- Frame and front screen of a shielded RJ45 panel jack; 500,000 a year, dry indoor use.
- Datum: middle of the face; y rearward, z up, mm.
- Plug: port 11.9 x 6.8 at y 8.6, latch slots 6.3 and 4.06 wide, latch catch at y 2.4. Pull 50 N.
- Panel: hole 14.7 x 19.3, sheet 1.6 thick with its front at y 8.2; face 14.5 x 16.
- Ground spring: 12.84 wide, 3.6 high about z -1, rear strap at y 11.
- Contact carrier: 12.3 wide, z 3.5 to 7.2; below that a comb 11.7 wide, y 8.7 to 10.7, down to z -1.2; side lugs to x ±6.75 at z 5.8, catching at y 2.2.
- Board: 14.2 x 13.8 x 1.6, front at y 14; pushed forward with 200 N.
- Terminal block: lugs to x ±7.9, y 15.7 to 17.8, at z ±5.75.
- Two rear shells: pivots at y 20.9, z ±9.35, with 1.5 stubs from x ±6.25 outward.
- Panel latch: enters from behind on top, runners 11 x 1 above z 8.5.
- Jack pitch 18.

One piece has to hold the plug, panel, board and hinges, and screen them. I cast it in ductile zinc and nickel plate it, because casting forms all these seats without machining.

Cores from front and rear meet at the plug's latch shoulders. These are 2.4 mm thick, so 25 N on each gives under 10 MPa. The front wall is 0.8 mm, and 0.65 mm behind the sunk label field. Behind the port, a step about 0.55 mm wide on each side carries the board against the 200 N push.

Cheeks widen the body to 17 mm behind the panel and take a pull on the plug. A lug under the nose, 8.2 mm wide and 1.1 mm high, hooks the hole's lower edge.

The hinge seats are cast as open slots of 1.7 mm, with 0.4 mm of extra height. After the shells are laid in, a flat punch upsets this stock until a 1.0 mm gap remains over each 1.5 mm stub. No pins are needed. Side windows take the snap lugs of the carrier and terminal block.

The part in CadQuery (millimetres):

```python
"""Housing."""

import cadquery as cq

DRAFT = 0.6
PLAY = 0.05
NOSE_W, NOSE_H, NOSE_WALL = 14.5, 16.1, 0.8
PANEL_FRONT, PANEL_BACK = 8.2, 10.2
LUG_W, LUG_H, LUG_L = 8.2, 1.1, 2.5
FIELD_W, FIELD_Z, FIELD_DEEP = 8.8, (3.8, 6.9), 0.15
NOTCH_X, NOTCH_END, NOTCH_Z = 6.1, 2.4, (4.4, 7.2)
PORT_W, PORT_FLOOR, PORT_ROOF, LEAD_IN = 12.1, -4.25, 2.75, 0.2
KEY_W, KEY_FLOOR, TAB_W, TAB_FLOOR = 6.3, -6.1, 4.06, -7.3
PLUG_CATCH = 2.4
PLUG_STOP = 8.6
PLUG_NOSE = 11.0
GROOVE_W, GROOVE_Z, GROOVE_H = 13.0, -1.0, 4.2
ROOM_W, ROOM_H, CHANNEL_W, STOP_TOP, LEDGE_GAP, LEDGE_TOP = 13.1, 14.8, 6.6, -1.3, 9.4, 3.5
CORING_X, CORING_Z, CORING_D, CORING_L = 5.2, -6.1, 2.2, 7.0
BODY_W, COLLAR_END, COLLAR_TOP, BORE = 17.0, 22.5, 8.5, 15.0
RAMP_L, LOWER_RAMP, CHEEK_Z, VALLEY_Z, HEEL_Z = 2.0, 13.0, 5.5, 8.2, -10.4
WINDOW_Y, WINDOW_Z, WINDOW_H = (15.6, 18.0), 5.75, 3.1
EAR_Y, EAR_TOP, RAIL_X, RAIL_CREST, RAIL_TOP = 16.5, 10.6, 5.0, 18.0, 11.0
PIVOT_Y = 20.9
PIVOT_Z = 9.35
SEAT_D = 1.7
SEAT_X = 6.1
LIP_FRONT, LIP_TOP, LIP_GAP, UPSET = 19.0, 10.85, 1.0, 0.4
LATCH_ROOT = 20.0
LATCH_TOP = 10.85
WING_T = 1.0
RUNNER_W, RUNNER_H, PEG_W, PEG_L = 11.0, 1.0, 4.0, 1.1
FOIL, FOIL_R = 0.2, 0.8
SPRING_W = 12.84
COMB_W = 11.7
BOARD_W, BOARD_H, BOARD_T, BOARD_R, BOARD_Y = 14.2, 13.8, 1.6, 1.4, 14.0
BOARD_BACK = BOARD_Y + BOARD_T
BLOCK_FRONT = COLLAR_END + PLAY
WING_END = BLOCK_FRONT + WING_T
FINGER_X = (SPRING_W - FOIL) / 2


def forward(y):
    """The plane across the jack at y, to extrude toward the face."""
    return cq.Workplane("XZ", origin=(0, y, 0))


def rearward(y):
    """The plane across the jack at y, to extrude toward the cable."""
    return cq.Workplane(cq.Plane(origin=(0, y, 0), xDir=(-1, 0, 0), normal=(0, 1, 0)))


def span(u0, u1, v0, v1, radius=0):
    """A rectangle between limits."""
    face = cq.Sketch().push([((u0 + u1) / 2, (v0 + v1) / 2)]).rect(abs(u1 - u0), abs(v1 - v0)).reset()
    return face.vertices().fillet(radius).reset() if radius else face


def band(width, v0, v1, radius=0):
    """The same, on the middle line."""
    return span(-width / 2, width / 2, v0, v1, radius)


def outline(*corners):
    """A face through corners (u, v) or (u, v, radius)."""
    points = [c[:2] for c in corners]
    face = cq.Sketch().polygon(points + points[:1]).reset()
    for u, v, radius in (c for c in corners if len(c) == 3):
        face = face.vertices(cq.selectors.NearestToPointSelector((u, v, 0))).fillet(radius).reset()
    return face


def port_room():
    """The housing's hollow that opens to the face."""
    room = rearward(0).placeSketch(band(PORT_W, PORT_FLOOR, PORT_ROOF)).extrude(PLUG_STOP, taper=DRAFT)
    # grooves for the ground spring
    grooves = band(GROOVE_W, GROOVE_Z - GROOVE_H / 2, GROOVE_Z + GROOVE_H / 2)
    room = room.union(rearward(0).placeSketch(grooves).extrude(PLUG_STOP, taper=DRAFT))
    # slots for the plug's latch, which catches behind their step
    for width, floor in ((KEY_W, KEY_FLOOR), (TAB_W, TAB_FLOOR)):
        room = room.union(rearward(0).placeSketch(band(width, floor, 0)).extrude(PLUG_CATCH))
    lead_in = band(PORT_W + 2 * LEAD_IN, PORT_FLOOR - LEAD_IN, PORT_ROOF + LEAD_IN)
    room = room.union(rearward(0).placeSketch(lead_in).extrude(1.5 * LEAD_IN, taper=45))
    # label field
    return room.union(rearward(0).placeSketch(band(FIELD_W, *FIELD_Z)).extrude(FIELD_DEEP))


def insert_room():
    """The housing's hollow that opens to the rear."""
    bottom, top = -ROOM_H / 2, ROOM_H / 2
    room = (
        forward(COLLAR_END)
        .placeSketch(band(BORE, -BORE / 2, BORE / 2, 0.4))
        .extrude(COLLAR_END - BOARD_BACK, taper=DRAFT)
    )
    # the board's step
    board_h = BOARD_H + 4 * PLAY
    step = band(BOARD_W + 4 * PLAY, -board_h / 2, board_h / 2, BOARD_R)
    room = room.union(forward(BOARD_BACK).placeSketch(step).extrude(BOARD_T, taper=DRAFT))
    for width, z0, z1, end in (
        (ROOM_W, bottom, top, PLUG_NOSE),  # behind the plug
        (ROOM_W, LEDGE_TOP - 0.15, top, NOSE_WALL),  # the carrier, on two ledges that guide the plug
        (LEDGE_GAP, PORT_ROOF - 1, top, NOSE_WALL),  # the contacts
        (CHANNEL_W, bottom, 0, PLUG_CATCH),  # the plug's latch
    ):
        room = room.union(
            forward(BOARD_BACK).placeSketch(band(width, z0, z1, 0.45)).extrude(BOARD_BACK - end, taper=DRAFT)
        )
    # round the two plug stops
    stops = [band(COMB_W + 4 * PLAY, STOP_TOP, LEDGE_TOP + 0.5)]
    for hand in (-1, 1):
        stops.append(
            span(hand * (FINGER_X - FOIL_R), hand * (SPRING_W + PLAY) / 2,
                 GROOVE_Z - GROOVE_H / 2, GROOVE_Z + GROOVE_H / 2)
        )
    for face in stops:
        room = room.union(forward(PLUG_NOSE).placeSketch(face).extrude(PLUG_NOSE - PLUG_STOP, taper=DRAFT))
    room = room.union(
        forward(PLUG_NOSE)
        .pushPoints([(-CORING_X, CORING_Z), (CORING_X, CORING_Z)])
        .circle(CORING_D / 2)
        .extrude(CORING_L, taper=2)
    )
    # grooves for the panel latch's runners
    runners = band(RUNNER_W + 4 * PLAY, COLLAR_TOP, COLLAR_TOP + RUNNER_H + PLAY)
    room = room.union(forward(COLLAR_END).placeSketch(runners).extrude(COLLAR_END - LATCH_ROOT + 4 * PLAY))
    # notch for its peg
    peg = band(PEG_W + 4 * PLAY, top, COLLAR_TOP)
    return room.union(forward(COLLAR_END).placeSketch(peg).extrude(PEG_L + 2 * PLAY))


def ear(front_top, staked):
    """A rail with its hinge seat, cast open; a flat punch upsets both sides of the seat into short, thick lips over the stub."""
    half, top = (LIP_GAP / 2, LIP_TOP) if staked else (SEAT_D / 2, LIP_TOP + UPSET)
    base = [(EAR_Y, BORE / 2), (COLLAR_END, BORE / 2)]
    rail = (
        cq.Workplane("YZ", origin=(RAIL_X, 0, 0))
        .placeSketch(outline(*base, (COLLAR_END, RAIL_TOP, 0.3), (RAIL_CREST, RAIL_TOP), (EAR_Y, front_top - 0.4)))
        .extrude(SEAT_X - RAIL_X)
    )
    seat = (
        outline(*base, (COLLAR_END, top, 0.3), (PIVOT_Y + half, top, 0.25), (PIVOT_Y + half, PIVOT_Z),
                (PIVOT_Y - half, PIVOT_Z), (PIVOT_Y - half, top, 0.25),
                (LIP_FRONT + 0.25, top, 0.3), (LIP_FRONT, EAR_TOP), (RAIL_CREST, EAR_TOP), (EAR_Y, front_top))
        .push([(PIVOT_Y, PIVOT_Z)])
        .circle(SEAT_D / 2, mode="s")
        .reset()
    )
    return rail.union(cq.Workplane("YZ", origin=(SEAT_X, 0, 0)).placeSketch(seat).extrude(NOSE_W / 2 - SEAT_X))


staked = True

top = NOSE_H / 2

# nose and collar
housing = (
    cq.Workplane("YZ")
    .placeSketch(outline((0, -top), (LOWER_RAMP, -top), (LOWER_RAMP + RAMP_L, -COLLAR_TOP), (COLLAR_END, -COLLAR_TOP),
                         (COLLAR_END, COLLAR_TOP), (PANEL_BACK + RAMP_L, COLLAR_TOP), (PANEL_BACK, top), (0, top)))
    .extrude(NOSE_W / 2, both=True)
)
housing = housing.edges().filter(lambda e: abs(e.Center().x) > 1 and abs(e.Center().z) > 1).fillet(0.4)
housing = housing.faces("<Y").edges().fillet(0.2)

# cheek, with a valley for each knuckle
side = (
    cq.Workplane("YZ", origin=(SEAT_X, 0, 0))
    .placeSketch(outline((PANEL_BACK, -CHEEK_Z, 0.4), (EAR_Y + 0.5, HEEL_Z, 2), (RAIL_CREST + 0.2, HEEL_Z, 0.6),
                         (PIVOT_Y - 1.3, -VALLEY_Z, 0.8), (COLLAR_END, -VALLEY_Z), (COLLAR_END, VALLEY_Z),
                         (PIVOT_Y - 0.7, VALLEY_Z, 0.6), (EAR_Y + 0.8, EAR_TOP, 0.4),
                         (EAR_Y, EAR_TOP), (EAR_Y, COLLAR_TOP), (PANEL_BACK, CHEEK_Z, 0.4)))
    .extrude(BODY_W / 2 - SEAT_X)
    .faces(">X")
    .edges()
    .fillet(0.2)
)
side = side.union(ear(EAR_TOP, staked)).union(ear(EAR_TOP - 0.7, staked).mirror("XY"))
housing = housing.union(side).union(side.mirror("YZ"))

# fixed panel lug
housing = housing.union(
    cq.Workplane("YZ")
    .placeSketch(outline((PANEL_FRONT - LUG_L, -top), (PANEL_FRONT - 0.4, -top - LUG_H),
                         (PANEL_FRONT, -top - LUG_H), (PANEL_FRONT, -top)))
    .extrude(LUG_W / 2, both=True)
)

# lip that closes the screen in front of the lower shell
housing = housing.union(
    cq.Workplane("YZ")
    .placeSketch(outline((PIVOT_Y + SEAT_D / 2, -COLLAR_TOP), (WING_END, -COLLAR_TOP),
                         (WING_END, -LATCH_TOP, 0.6), (PIVOT_Y + SEAT_D / 2, -LATCH_TOP)))
    .extrude(SEAT_X, both=True)
)

housing = housing.cut(port_room()).cut(insert_room())

# windows for the terminal block's lugs
for z in (-WINDOW_Z, WINDOW_Z):
    window = span(*WINDOW_Y, z - WINDOW_H / 2, z + WINDOW_H / 2)
    housing = housing.cut(cq.Workplane("YZ").placeSketch(window).extrude(BODY_W, both=True))

# windows for the carrier's lugs
for hand in (-1, 1):
    notch = span(hand * NOTCH_X, hand * BODY_W, *NOTCH_Z)
    housing = housing.cut(rearward(0).placeSketch(notch).extrude(NOTCH_END))

result = housing
```
